- Carries a 270 mm dish on a satellite's gimbal. Datum: x is the elevation axis, z the beam, crossing at 0.
- The drive's output face lies at x = 29.5 mm: a 14 mm spigot and four M3 threads on a 26 mm circle. Drive and bracket fill a radius of 30 mm round x, inboard of x = 27. The bracket's lock ear reaches further out, to x = 43.2, and comes within 43.4 mm of the elevation axis; the arm swings past it.
- A 3 mm stop pin is needed 24 mm from x, toward the dish.
- The dish's flat seat, 50 mm wide, rests at z = 53. Its feed has a 17.9 mm tail and four M3 screws on a 32 mm circle. A connector head, 6 mm thick, screws into the tail from behind.
- Launch lock: a 4 mm pin parallel to z at x = 46 comes from behind to z = -35.5, and withdraws to -45.5.
- Dish and feed weigh 0.27 kg. At 35 g they turn the arm with about 9 Nm.
- 600 a year.

Two faces at right angles, a tail for the lock and several accurate bores call for one stiff piece. It is milled from solid 7075-T6 in four set-ups.

One 7 mm plate bolts to the drive, and another carries the dish; 7 mm gives M3 threads over two diameters. Both are 44 mm wide. Below the dish plate hangs the connector's head, and 10 mm remain to the bracket for the cable's bend.

The drive plate tapers into a tail that ends in a 10 mm lug from z = -42 to -32. Its corners swing at 42.3 mm from the axis, 1 mm clear of the bracket's ear, so the tail can't be longer. The pin enters it by 6.5 mm and clears it by 3.5 mm when withdrawn. Holding 9 Nm at 39 mm takes about 230 N, which bends the lug with only 13 MPa. Its slot is 4.1 mm across, so the pin has only 0.1 mm of play, and 5.2 mm long, so errors in the pin's distance don't jam it. The stop pin's hole is reamed for a press fit.

The model, in build123d:

```python
"""Dish arm. For launch a pin stands in the lug on the arm's tail, which locks the elevation."""

from dataclasses import dataclass
from math import cos, radians, sin
from build123d import *

BRACKET_T = 7
BRACKET_X = 20
ARM_REACH = 46
DISH_FLAT = 50
FEED_SEAT = 18
FEED_PCD = 32
LOCK_R = 46
LOCK_TAIL = 42
LOCK_LUG = 10
LOCK_SLOT = (5.2, 4.1)
PEG_D = 3
STOP_R = 24
PEG_SEAT = PEG_D - 0.02


@dataclass(frozen=True)
class Drive:
    """A hollow stepper drive with a 100:1 strain-wave gear. Its output face is z = 0 in the drive's own frame."""
    name: str
    body_d: float
    hub_d: float
    pilot_d: float
    spigot_d: float
    bearing: str
    rotor_bearing: str
    gear_d: float
    cup_d: float
    tie_pcd: float
    tie: int
    flex_pcd: float
    out_pcd: float
    out: int
    out_angles: tuple
    tube_d: float
    stator_d: float
    rotor_d: float
    longer: float
    sensor_d: float
    mount_pcd: float
    pilot_z: float
    flex_pilot: float
    flange_d: float = 0


SMALL_DRIVE = Drive("Gimbal drive", 56, 36, 40, 14, "71805", "6801", 50, 36, 44, 3, 17, 26, 3, (45, 135, 225, 315), 8, 38, 22, 0, 26, 48, -6.5, 11)
Z_FACE = -9.5
CLEAR = {3: 3.4, 4: 4.5, 5: 5.5, 8: 9}
X = Vector(1, 0, 0)
Z = Vector(0, 0, 1)
DOWN = (Align.CENTER, Align.CENTER, Align.MAX)
OUTPUT_X = BRACKET_X - Z_FACE
DISH_Z = ARM_REACH + BRACKET_T


def frame(origin, z, x):
    return Location(Plane(origin=Vector(origin), x_dir=Vector(x), z_dir=Vector(z)))


def polar(r, angle):
    return r * cos(radians(angle)), r * sin(radians(angle))


def ring(pcd, angles=(45, 135, 225, 315)):
    return [polar(pcd / 2, angle) for angle in angles]


def drilled(d, depth):
    Cylinder(d / 2, depth, align=DOWN, mode=Mode.SUBTRACT)


def over(z=0.0):
    return lambda spots: [Location((x, y, z)) for x, y in spots]


def output_seat(face, thickness):
    """Pilot bore and screws for a gimbal drive's output behind the face, and the hole of the moving stop pin along its x."""
    with Locations(face * Pos(STOP_R, 0)):
        drilled(PEG_SEAT, thickness)
    with Locations(face):
        drilled(SMALL_DRIVE.spigot_d, thickness)
    with Locations(*[face * Pos(*spot) for spot in ring(SMALL_DRIVE.out_pcd)]):
        drilled(CLEAR[3], thickness)


r = DISH_FLAT / 2 - 3
with BuildPart() as part:
    with BuildSketch(Plane.XY.offset(ARM_REACH)):
        Circle(r)
        Rectangle(OUTPUT_X + BRACKET_T, 2 * r, align=(Align.MIN, Align.CENTER))
    extrude(amount=BRACKET_T)
    with BuildSketch(Plane.YZ.offset(OUTPUT_X)):
        Circle(r)
        Rectangle(2 * r, ARM_REACH, align=(Align.CENTER, Align.MIN))
        Polygon((-LOCK_LUG / 2, -LOCK_TAIL), (LOCK_LUG / 2, -LOCK_TAIL), polar(r, -25), polar(r, 205), align=None)
    extrude(amount=BRACKET_T)
    with Locations((OUTPUT_X, 0, -LOCK_TAIL)):
        Box(LOCK_R + LOCK_LUG / 2 - OUTPUT_X, LOCK_LUG, LOCK_LUG, align=(Align.MIN, Align.CENTER, Align.MIN))
    with BuildSketch(Plane.XY.offset(-LOCK_TAIL)):
        with Locations((LOCK_R, 0)):
            SlotOverall(*LOCK_SLOT)
    extrude(amount=LOCK_LUG, mode=Mode.SUBTRACT)
    output_seat(frame((OUTPUT_X + BRACKET_T, 0, 0), X, Z), BRACKET_T)
    with Locations((0, 0, DISH_Z)):
        drilled(FEED_SEAT, BRACKET_T)
    with Locations(*over(DISH_Z)(ring(FEED_PCD))):
        drilled(3, BRACKET_T)

result = part.part
```
